Design the lid over a pair of gears on a fire monitor's aiming drive. It keeps grease in and water out (IP67), and steadies the motor shaft where it comes out for a hand crank.

Datum: the mounting plate's face, with the worm shaft at x = 0 and the motor shaft at x = 63. Both gears are 66 mm across and reach 30 mm above the plate. The worm shaft ends there; the 10 mm motor shaft carries on. The plate has M5 threads at (-34.6, ±20) and (88.7, ±30.6). Inside the lid, four M5 screw heads, 8.5 mm across and 5 mm high, stand on the plate 30 mm from the motor shaft's axis.

A hand on the crank puts about 125 N sideways on the shaft as it leaves the lid. The crank sweeps round 50 mm above the plate, over the screws. On some drives a knob takes its place, with a hub 24 mm across that starts at 44 mm.

400 a year.

This lid is a sealed pot and a bearing support in one. At 400 a year I mill it from 6061, so the shaft's bore and the joint face come from the same piece without a casting pattern.

The room inside is two circles of 34.6 mm radius, 1.6 mm clear of the gears and 0.35 mm clear of the screw heads round the motor shaft, and 31 mm deep, 1 mm above the gears. The points where the circles meet are rounded to 5 mm, so no thin cusp stands there. The outside follows at 39 mm radius, which leaves a 4.4 mm wall, with a lug round each screw. Between a screw hole and the room the wall is 2.65 mm. The joint face is flat, without a seal groove, so flange sealant must run unbroken round the room, inside the screw holes.

The roof is 11 mm thick because it holds two things in line: a bronze bush 6 mm long in a reamed 14 mm bore, and a 5 mm lip seal in a 19 mm seat outside it. The bush sees 125 / (10 × 6) = 2.1 MPa.

Total height is 42 mm. That leaves 2 mm to the knob's hub, and 3 mm between the M5 heads and the crank.

The model, in CadQuery:

```python
"""Gear cover."""

from math import cos, hypot, radians, sin
import cadquery as cq

CLEARANCE = {3: 3.4, 4: 4.5, 5: 5.5, 6: 6.6, 8: 9}


def polar(r, angle, x=0.0):
    return (x + r * cos(radians(angle)), r * sin(radians(angle)))


SPUR_MODULE = 1.5
SPUR_TEETH = 42
SPUR_CENTRES = SPUR_MODULE * SPUR_TEETH
CASE_R = 39
COVER_H = 42
COVER_ROOM_R = 34.6
COVER_ROOM_H = 31
LUG_R = 6
COVER_SCREWS = [p for side in (-1, 1) for p in (polar(CASE_R + 1, side * 150), polar(CASE_R + 1, side * 50, SPUR_CENTRES))]
LIP_SEAL_D, LIP_SEAL_W = 19, 5  # seat of the motor shaft's lip seal
STUB_BUSH_D = 14


def lug_root(edge):
    """Whether an upright edge lies where a screw lug meets the case."""
    c = edge.Center()
    on_lug = any(abs(hypot(c.x - x, c.y - y) - LUG_R) < 0.01 for x, y in COVER_SCREWS)
    return on_lug and hypot(c.x - min(max(c.x, 0), SPUR_CENTRES), c.y) < CASE_R + 0.01


def case_body():
    lugs = cq.Workplane("XY").pushPoints(COVER_SCREWS).circle(LUG_R).extrude(COVER_H)
    return (
        cq.Workplane("XY")
        .center(SPUR_CENTRES / 2, 0)
        .slot2D(SPUR_CENTRES + 2 * CASE_R, 2 * CASE_R)
        .extrude(COVER_H)
        .union(lugs)
        .edges("|Z")
        .filter(lug_root)
        .fillet(8.5)
        .faces(">Z")
        .edges()
        .chamfer(2)
    )


def cover_room():
    return (
        cq.Workplane("XY")
        .circle(COVER_ROOM_R)
        .extrude(COVER_ROOM_H)
        .union(cq.Workplane("XY").center(SPUR_CENTRES, 0).circle(COVER_ROOM_R).extrude(COVER_ROOM_H))
        .edges("|Z")
        .filter(lambda e: abs(e.Center().y) > 1)
        .fillet(5)
    )


result = (
    case_body()
    .cut(cover_room())
    .copyWorkplane(cq.Workplane("XY", origin=(0, 0, COVER_H)))
    .pushPoints(COVER_SCREWS)
    .hole(CLEARANCE[5])
    .pushPoints([(SPUR_CENTRES, 0)])
    .cboreHole(STUB_BUSH_D, LIP_SEAL_D, LIP_SEAL_W)
)
```
